The aluminium rear door of a cotton press leans out by 14° and is held shut by bolts through catches on its inner face. Two posts, one at each side, join the upper and lower catch and gather the press force. The catches' facing sides are 427 mm apart vertically. Each bolt is 20 mm thick, stands 55 mm in from the door, and sticks 3 mm out of its catch toward the post. Four beams cross the door's outer face 33, 143, 253 and 353 mm above the post's lower end, and each loads the post with 2.5 kN. 40 posts are needed a year.

This is a beam on two supports with 10 kN on it, and its bending moment peaks at about 614 N m near the middle. It is laser cut from 15 mm 5052 aluminium and welded edge-on to the door between the catches.

The depth follows the moment. Over the middle third it is 72 mm, or 70 square to the door, which gives 614,000 / 12,200 = 50 MPa. Beside a weld this alloy yields at about 90.

Toward the ends it tapers to 36 mm. That keeps it clear of the bolt tips, whose near side is about 45 mm from the door. The stress at the lowest beam is still only about 46 MPa. It is highest at the top beam, where the post is 50 mm deep square to the door and 398,000 / 6,280 = 63 MPa, so the metal is fairly evenly used.

CAD program (CadQuery, mm):

```python
"""Door post, drawn at its height in the machine: z = 0 is the ground, the post's lower end is at z = 917, and the door lies toward -y."""

import math

import cadquery as cq

FRAME_Z = 860
BAR_Y = -1058
BAR_Z = 740
LEAN_OUT = 0.25
DOOR_SET = 2
LUG = 15
DOOR_POST = (36, 72)
CATCH = 20
CATCH_GAP = 19
HOPPER = 3
PAD = 15
FLOOR_Z, TOP_Z = FRAME_Z + PAD + HOPPER, 1383
CATCHES_Z = (FLOOR_Z + CATCH_GAP, TOP_Z - CATCH_GAP - CATCH)


def rear(z, deep=0):
    return BAR_Y - LEAN_OUT * (z - BAR_Z) - DOOR_SET * math.hypot(1, LEAN_OUT) + deep, z


low, high = CATCHES_Z[0] + CATCH, CATCHES_Z[1]
end, belly = DOOR_POST
third = (high - low) / 3

result = (
    cq.Workplane("YZ")
    .workplane(offset=-LUG / 2)
    .polyline([
        rear(low),
        rear(high),
        rear(high, end),
        rear(high - third, belly),
        rear(low + third, belly),
        rear(low, end),
    ])
    .close()
    .extrude(LUG)
)
```
